A running humanoid needs a right hand that completes its arm. It never grips or carries anything, but people see it close up, so it should look like a relaxed, half-closed hand with four fingers and a thumb. It ends a forearm tube, 50 mm outside and 47 inside, and is held there by six small tapping screws, 2.2 mm, spaced evenly round the tube 8 mm from its end. From the tube's end it may reach 170 mm. It swings fast at the end of the arm, so it should be light, yet it must survive a knock when the robot falls. It works outdoors, and 40 are needed a year.

Nothing has to move, so palm, fingers and thumb are one piece. Curved fingers that overlap the palm would need a complicated mould, and 40 a year can't pay for one. I sinter the hand in PA12, which is tough enough for knocks and needs no supports.

A spigot, 46.6 mm across and 14 long, slides into the tube. It has six 1.7 mm pilot holes for the screws, and a 54 mm collar covers the tube's end. To save weight at the end of the arm the palm is hollow, with a wall of about 4.5 mm at its back and sides. On the inside of the hand, where the palm slopes in towards the fingers at about 42 degrees, the wall thins to 3.3 mm or less, and past the step over the knuckles to 2.4 or less. That is the palm's weakest spot in a knock. The 33 mm bore through the spigot lets the loose powder out. The fingers are solid, up to 16 mm thick, and end about 150 mm from the tube. Shallow creases mark their joints.

The model, in CadQuery:

```python
"""Right hand."""

import math
import cadquery as cq

FOREARM_D = 50
TUBE_T = 1.5
PLUG = 14
Y = cq.Vector(0, 1, 0)


def polar(r, angle):
    return r * math.cos(math.radians(angle)), r * math.sin(math.radians(angle))


def oval(z, x0, x1, half, full=2.0):
    """A section across Z: an ellipse, or fuller."""
    power = lambda v: math.copysign(abs(v) ** (2 / full), v)
    points = [cq.Vector((x0 + x1) / 2 + (x1 - x0) / 2 * power(c), half * power(s), z) for c, s in (polar(1, 191.25 + 22.5 * k) for k in range(16))]
    return cq.Wire.assembleEdges([cq.Edge.makeSpline(points, periodic=True, parameters=list(range(17)))])


PALM_ROWS = ((-8, -22.5, 22.5, 22.5, 2), (-28, -27, 23, 27, 2.2), (-50, -27, 24, 33, 2.6), (-70, -9, 25, 36, 3), (-84, 3, 24, 33.5, 3))  # z, x0, x1, half width, fullness
HAND_STEP, HAND_WALL = 1.2, 4.5
FINGERS = ((-24.7, 1), (-8.1, 1.06), (8.4, 1), (24.6, 0.84))  # y, length
FINGER_CURL = ((12, 0, 7.9), (15.5, -22, 7.9), (13, -44, 7.8), (1, -63, 7.5), (-17, -77, 6.8))  # x, z from the knuckle, radius
THUMB = ((-6, -9, -28, 13), (-21, -16, -50, 13), (-33, -19, -74, 10.5), (-37, -19, -94, 9.3), (-34, -18, -110, 7.5))


def palm(rows, inset):
    sections = [oval(z, x0 + inset, x1 - inset, half - inset, full) for z, x0, x1, half, full in rows]
    return cq.Workplane(obj=cq.Solid.makeLoft(sections))


def digit(stations):
    """A finger through stations (x, y, z, radius), with a round tip and a crease at each joint."""
    points = [cq.Vector(*s[:3]) for s in stations]
    ways = [(points[min(k + 1, len(points) - 1)] - points[max(k - 1, 0)]).normalized() for k in range(len(points))]
    planes = [cq.Plane(at, way.cross(Y), way) for at, way in zip(points, ways)]
    sections = [cq.Workplane(plane).circle(s[3]).val() for plane, s in zip(planes, stations)]
    body = (
        cq.Workplane(obj=cq.Solid.makeLoft(sections))
        .faces(cq.selectors.NearestToPointSelector(points[-1].toTuple()))
        .edges()
        .fillet(stations[-1][3] * 0.8)
    )
    for plane, s in list(zip(planes, stations))[2:-1]:
        crease = (
            cq.Workplane("XZ")
            .polyline([(s[3] - 0.8, 0), (s[3] + 0.3, -1.1), (s[3] + 0.3, 1.1)])
            .close()
            .revolve(360, (0, 0, 0), (0, 1, 0))
        )
        body = body.cut(crease.val().moved(plane.location * cq.Location((0, 0, 0), (0, 0, 1), 40)))
    return body


def make_left_hand():
    # the back of the hand ends in a step over the knuckles
    step = cq.Workplane("XZ").polyline([(-50, -55), (40, -80), (40, -100), (-50, -100)]).close().extrude(50, both=True)
    hand = palm(PALM_ROWS, 0).cut(step).union(palm(PALM_ROWS, HAND_STEP))

    collar = cq.Workplane("XY").circle(54 / 2).extrude(-10).edges(">Z").fillet(1.5).edges("<Z").fillet(3)
    plug = cq.Workplane("XY").circle((FOREARM_D - 2 * TUBE_T - 0.4) / 2).extrude(PLUG).edges(">Z").chamfer(1)
    hand = hand.union(collar.union(plug))

    for y, length in FINGERS:
        hand = hand.union(digit([(x, y, -64 + z * length, r) for x, z, r in FINGER_CURL]))
    hand = hand.union(digit(THUMB))

    hand = hand.cut(palm(PALM_ROWS[:-1], HAND_WALL))
    hand = hand.cut(cq.Workplane("XY", origin=(0, 0, PLUG)).circle(33 / 2).extrude(-(PLUG + 10)))
    screw = cq.Workplane("YZ", origin=(FOREARM_D / 2, 0, 8)).circle(1.7 / 2).extrude(-9)
    for k in range(6):
        hand = hand.cut(screw.rotate((0, 0, 0), (0, 0, 1), 60 * k))
    return hand


result = make_left_hand().mirror("YZ")
```
